The rear end of a servo motor carries a bearing, brake, angle sensor and connectors. 2,000 a year. Datum: the face against the stator housing; z rearward, y up from the axis.

- Stator housing: 58 mm square outside, its corners notched at x, y = ±18.7 with a 6 mm radius; 54 mm bore, 5.5 mm deep, sealed by an O-ring of 1.5 mm cord; M3 x 20 screws at (±26.2, ±14).
- Bearing: 26 x 8 mm, from z = -4.55, clamped by the brake's flange.
- Brake: four M3 on 22.5 mm radius, at 0°, 90°, 180°, 270°, against z = -4.5.
- Sensor board: 35 mm round, cut flat at y = 15; seat z = 19, M3 at (±13.5, 0).
- Two connectors: 25 mm square flanges at x = ±14.5, z = 16, y = 30.5; M2.5 on a 19.8 mm square.
- Lid: z = 34.5, M3 at (±12.5, ±24).
- Leads arrive near 22 mm radius, at 45° and 135°, and need slack clear of the shaft's end.
- One earth screw, M3.

One piece holds the bearing, the brake and the sensor, so their positions depend on one part. With so many bosses, posts and windows, it is die-cast in A380.

The outside drafts 1° both ways from a parting plane at z = 13. The long screws seat at that height in open channels, which leave 7 mm of thread in the stator housing and at least 1.4 mm of wall to the inside. One slide forms both holes under the connectors.

The spigot, O-ring groove and bearing seat are turned from the front on 0.5 mm of stock, so they are concentric. The seat ends at z = 3.45, so the 8 mm bearing stands 0.05 mm out and the brake's flange clamps it.

Inside, a 5 mm web carries the bearing boss. Ribs from the boss to the wall take three of the brake's screws, and the earth boss takes the fourth. Two curved windows pass the leads. A shroud rising to z = 16.5 keeps their slack off the shaft's end. Two posts carry the sensor board.

The model, in build123d:

```python
"""Rear housing."""

import functools
import math
from build123d import *

SLIP = 0.04  # clearance of a spigot
SEAT = 0.01  # the play of the bearing in its seat, H6
EDGE = 0.3  # broken edge
LEAD = 0.5  # lead-in chamfer
REAR_BEARING = (10, 26, 8, 4.8, 18, 7)  # 6000: it locates the rotor, next to the brake
FRAME, NOTCH_AT, NOTCH_R, CORNER_R = 58, 18.7, 6, 0.8
STATOR_D, SPIGOT_L = 54, 4.5
ORING_ROOT = 51.6
ORING_W = 2.15
ORING_LAND = 1
REAR_SCREW = (26.2, 14)
BRAKE_SCREW_R = 22.5
BRAKE_SCREWS = 4
REAR_L = 34.5
PARTING = 13
DRAFT = 1
STOCK, CAST_R = 0.5, 0.5  # left on the faces that are machined; radius of the inside corners
CHANNEL_D = 6  # the open channels of the four long screws
CHANNEL_MOUTH = (3.6, 5.1)
PAD, PAD_R, PAD_TOP, SOCKET_X, SOCKET_Z, SOCKET_HOLES = 25, 3, 30.5, 14.5, 16, 19.8
WEB_Z, CAVITY_D, INNER_DRAFT, WIRE_HOLE_D, WIRE_HOLE_L = 0.5, 46, 1.5, 15, 2.5
WINDOW_R, WINDOW_W, WINDOW_ANGLES = 22.4, 5, (27, 45, 63)
BEARING_NIP = 0.05  # the rear bearing stands so far out of its seat, and the brake's flange clamps its outer ring
REAR_BEARING_Z = -SPIGOT_L - BEARING_NIP
REAR_SEAT_Z = REAR_BEARING_Z + REAR_BEARING[2]
BOSS_D, BOSS_Z, BOSS_HOLE, LUG_W, LUG_Z, POST_D, POST_R, POST_Z = 35, 6.5, 19, 7, 4.5, 6.5, 13.5, 19
SHROUD_D, SHROUD_Z = 23.5, 16.5  # keeps the leads' slack off the shaft's end
EARTH, EARTH_Z, TAP_DEPTH, SOCKET_TAP_DEPTH = (0, 19.8), 23.5, 6, 4.6
LID_SCREW = (12.5, 24)
LID_TAP_DEPTH = 7.2
ENCODER_ANGLE = 180
PITCH = {2.5: 0.45, 3: 0.5, 4: 0.7, 5: 0.8}
CLEARANCE = {2.5: 2.8, 3: 3.4}
LOW = (Align.CENTER, Align.CENTER, Align.MIN)


def polar(radius, angle):
    return radius * math.cos(math.radians(angle)), radius * math.sin(math.radians(angle))


def slope(angle):
    return math.tan(math.radians(angle))


def circle_of(radius, count, first=0):
    return [polar(radius, first + 360 * k / count) for k in range(count)]


def mirrored(x, y):
    return [(x, y), (-x, y), (-x, -y), (x, -y)]


def chamfered(corners):
    """A turned outline as (radius, z), with its chamfers cut."""
    points, out = [Vector(c[0] / 2, c[1]) for c in corners], []
    for k, (corner, at) in enumerate(zip(corners, points)):
        ends = (points[k - 1], points[(k + 1) % len(points)])
        out += [at + (end - at).normalized() * corner[2] for end in ends] if len(corner) > 2 else [at]
    return [(p.X, p.Y) for p in out]


def turned(corners):
    with BuildSketch(Plane.XZ) as half:
        Polygon(*chamfered(corners), align=None)
    return half.sketch


def undercut(d, start, end):
    """The corners of a groove of diameter d[1] in a face of diameter d[0]."""
    return [(d[0], start), (d[1], start), (d[1], end), (d[0], end)]


def drilled_depth(thread, depth):
    return depth + 1.6 * PITCH[thread]


def tapped(thread, depth):
    """A blind tapped hole, with its mouth at z = 0, running to -z."""
    core, full = thread - PITCH[thread], drilled_depth(thread, depth)
    with BuildPart() as hole:
        revolve(turned([(0, 0), (thread, 0), (thread, -depth), (core, -depth), (core, -full), (0, -full - core / 2 * slope(20))]), Axis.Z)
    return hole.part


def frame_corners(grow=0):
    """The motor's section as (x, y, radius), counter-clockwise; a negative radius is a notch."""
    half, notch = FRAME / 2 + grow, NOTCH_AT + grow
    quarter = [(half, notch, CORNER_R + grow), (notch, notch, grow - NOTCH_R), (notch, half, CORNER_R + grow)]
    return [(x * c - y * s, x * s + y * c, r) for c, s in ((1, 0), (0, 1), (-1, 0), (0, -1)) for x, y, r in quarter]


def frame_section(grow=0, z=0):
    with BuildSketch(Plane.XY.offset(z)) as section:
        with BuildLine():
            FilletPolyline([c[:2] for c in frame_corners(grow)], radius=[abs(c[2]) for c in frame_corners(grow)], close=True)
        make_face()
    return section.sketch


SPIGOT_D = STATOR_D - SLIP
CONE_END_D = 2 * math.hypot(FRAME / 2, NOTCH_AT)
CAST_FRONT, CAST_BACK = -SPIGOT_L - STOCK, REAR_L + STOCK
PAD_HOLES = [(side * SOCKET_X + dx, SOCKET_Z + dz) for side in (1, -1) for dx, dz in mirrored(SOCKET_HOLES / 2, SOCKET_HOLES / 2)]
BRAKE_HOLES = circle_of(BRAKE_SCREW_R, BRAKE_SCREWS)
POSTS = circle_of(POST_R, 2, ENCODER_ANGLE)


def drafted(d, z, length, angle=INNER_DRAFT):
    """A cone that is d across at z and grows by its draft over length, which may be negative."""
    with BuildPart() as cone:
        revolve(turned([(0, z), (d, z), (d + 2 * abs(length) * slope(angle), z + length), (0, z + length)]), Axis.Z)
    return cone.part


@functools.cache
def rear_skin():
    """The outside as cast, drafted both ways from the parting line, with a pad for each socket."""
    crown = PARTING * slope(DRAFT)
    lean = lambda z: abs(z - PARTING) * slope(DRAFT)
    ends = (SOCKET_Z - PAD / 2, PARTING, SOCKET_Z + PAD / 2)
    with BuildPart() as pad:
        with BuildSketch(Plane.XZ.offset(-FRAME / 4)) as plan:
            Polygon(*[(PAD / 2 - lean(z), z) for z in ends], *[(lean(z) - PAD / 2, z) for z in ends[::-1]], align=None)
            fillet([v for v in plan.vertices() if abs(v.Y - PARTING) > 1], PAD_R)
        extrude(amount=-FRAME / 2)
        with BuildSketch(Plane.YZ):
            Polygon((0, 0), (0, REAR_L), *[(PAD_TOP + STOCK + crown - lean(z), z) for z in (REAR_L, PARTING, 0)], align=None)
        extrude(amount=PAD, both=True, mode=Mode.INTERSECT)
    with BuildPart() as skin:
        loft([frame_section(crown - lean(z), z) for z in (-STOCK, PARTING, CAST_BACK)], ruled=True)
        with Locations((SOCKET_X, 0), (-SOCKET_X, 0)):
            add(pad.part)
        add(drafted(STATOR_D + 2 * STOCK, CAST_FRONT, SPIGOT_L + STOCK))
    return skin.part


@functools.cache
def rear_cavity():
    """The encoder's room, less the bearing boss with its shroud, the board's posts and the screw bosses."""
    with BuildPart() as room:
        add(drafted(CAVITY_D, WEB_Z, CAST_BACK - WEB_Z))
        add([drafted(BOSS_D, BOSS_Z, -BOSS_Z), drafted(SHROUD_D, SHROUD_Z, -SHROUD_Z)], mode=Mode.SUBTRACT)
        fillet([e for e in room.edges().filter_by(GeomType.CIRCLE) if abs(e.arc_center.Z - BOSS_Z) < 0.01 and e.radius < BOSS_D / 2 - 1], CAST_R)
        add(drafted(BOSS_HOLE, BOSS_Z, SHROUD_Z))
        with Locations(POSTS):
            add(drafted(POST_D, POST_Z, -POST_Z), mode=Mode.SUBTRACT)
        with BuildSketch(Plane.XY.offset(LUG_Z)):  # three ribs from the boss to the wall, and the earth boss, take the brake's screws
            with PolarLocations(BRAKE_SCREW_R, 3, 180, 270):
                Rectangle(2 * LUG_W, LUG_W)
        extrude(amount=-LUG_Z, taper=-INNER_DRAFT, mode=Mode.SUBTRACT)
        with BuildSketch(Plane.XY.offset(EARTH_Z)):  # the earth boss joins the wall and the bearing boss
            SlotCenterPoint(Vector(EARTH) * 1.3, Vector(EARTH), POST_D + 1)
        extrude(amount=-EARTH_Z, taper=-INNER_DRAFT, mode=Mode.SUBTRACT)
        fillet(room.edges().group_by(Axis.Z)[0], CAST_R)
    return room.part


@functools.cache
def rear_front_cores():
    """The rough bearing seat and a window for the leads under each socket."""
    with BuildPart() as window:
        for z in (CAST_FRONT, PARTING):
            with BuildSketch(Plane.XY.offset(z)):
                SlotArc(Edge.make_three_point_arc(*[polar(WINDOW_R, a) for a in WINDOW_ANGLES]), WINDOW_W - 2 * (z - CAST_FRONT) * slope(DRAFT))
        loft(ruled=True)
    with BuildPart() as cores:
        add(drafted(REAR_BEARING[1] - 3 * STOCK, REAR_SEAT_Z - STOCK, CAST_FRONT - REAR_SEAT_Z + STOCK))
        add(drafted(BOSS_HOLE, BOSS_Z, -BOSS_Z))
        with PolarLocations(0, 2, 0, 180):
            add(window.part)
    return cores.part


@functools.cache
def rear_top_cores(top=PAD_TOP + 2):
    """The two holes under the sockets, drawn out toward the front for the bends of the leads."""
    with BuildPart() as cores:
        with BuildSketch(Plane.XZ):
            with Locations([(side * SOCKET_X, SOCKET_Z - WIRE_HOLE_L / 2) for side in (1, -1)]):
                SlotCenterToCenter(WIRE_HOLE_L, WIRE_HOLE_D - 2 * PAD_TOP * slope(DRAFT), rotation=90)
        extrude(amount=-top, taper=-DRAFT)
        add(drafted(CAVITY_D, WEB_Z, CAST_BACK - WEB_Z), mode=Mode.SUBTRACT)
    return cores.part


@functools.cache
def rear_casting():
    with BuildPart() as channel:
        for z, width in zip((PARTING, CAST_BACK), CHANNEL_MOUTH):
            with BuildSketch(Plane.XY.offset(z)):
                Rectangle(CHANNEL_D, width, align=(Align.MIN, Align.CENTER))
        loft(ruled=True)
        add(drafted(CHANNEL_D, PARTING, CAST_BACK - PARTING, 0.75 * DRAFT))
    with BuildPart() as casting:
        add(rear_skin())
        add([rear_cavity(), rear_front_cores(), rear_top_cores()], mode=Mode.SUBTRACT)
        with Locations([Location((x, y, 0), 180 * (x < 0)) for x, y in mirrored(*REAR_SCREW)]):
            add(channel.part, mode=Mode.SUBTRACT)
    return casting.part


REAR_TURNED = [
    (BOSS_HOLE, REAR_SEAT_Z), (REAR_BEARING[1] + SEAT, REAR_SEAT_Z), (REAR_BEARING[1] + SEAT, -SPIGOT_L, LEAD), (SPIGOT_D, -SPIGOT_L, EDGE),
    *undercut((SPIGOT_D, ORING_ROOT), -ORING_LAND - ORING_W, -ORING_LAND), (SPIGOT_D, 0), (CONE_END_D + 2, 0)]

with BuildPart() as housing:
    add(rear_casting())
    revolve(turned([(0, CAST_FRONT - 1), (0, REAR_SEAT_Z), *REAR_TURNED, (CONE_END_D + 2, CAST_FRONT - 1)]), Axis.Z, mode=Mode.SUBTRACT)
    split(bisect_by=Plane.XY.offset(REAR_L), keep=Keep.BOTTOM)
    split(bisect_by=Plane.XZ.offset(-PAD_TOP), keep=Keep.TOP)
    with Locations(mirrored(*REAR_SCREW)):
        Cylinder(CLEARANCE[3] / 2, PARTING + 1, align=LOW, mode=Mode.SUBTRACT)
    with Locations([Location((x, y, -SPIGOT_L), (180, 0, 0)) for x, y in BRAKE_HOLES] + [Pos(x, y, POST_Z) for x, y in POSTS] + [Pos(*EARTH, EARTH_Z)]):
        add(tapped(3, TAP_DEPTH), mode=Mode.SUBTRACT)
    with Locations([Pos(x, y, REAR_L) for x, y in mirrored(*LID_SCREW)]):
        add(tapped(3, LID_TAP_DEPTH), mode=Mode.SUBTRACT)
    with Locations([Location((x, PAD_TOP, z), (-90, 0, 0)) for x, z in PAD_HOLES]):
        add(tapped(2.5, SOCKET_TAP_DEPTH), mode=Mode.SUBTRACT)

result = housing.part
```
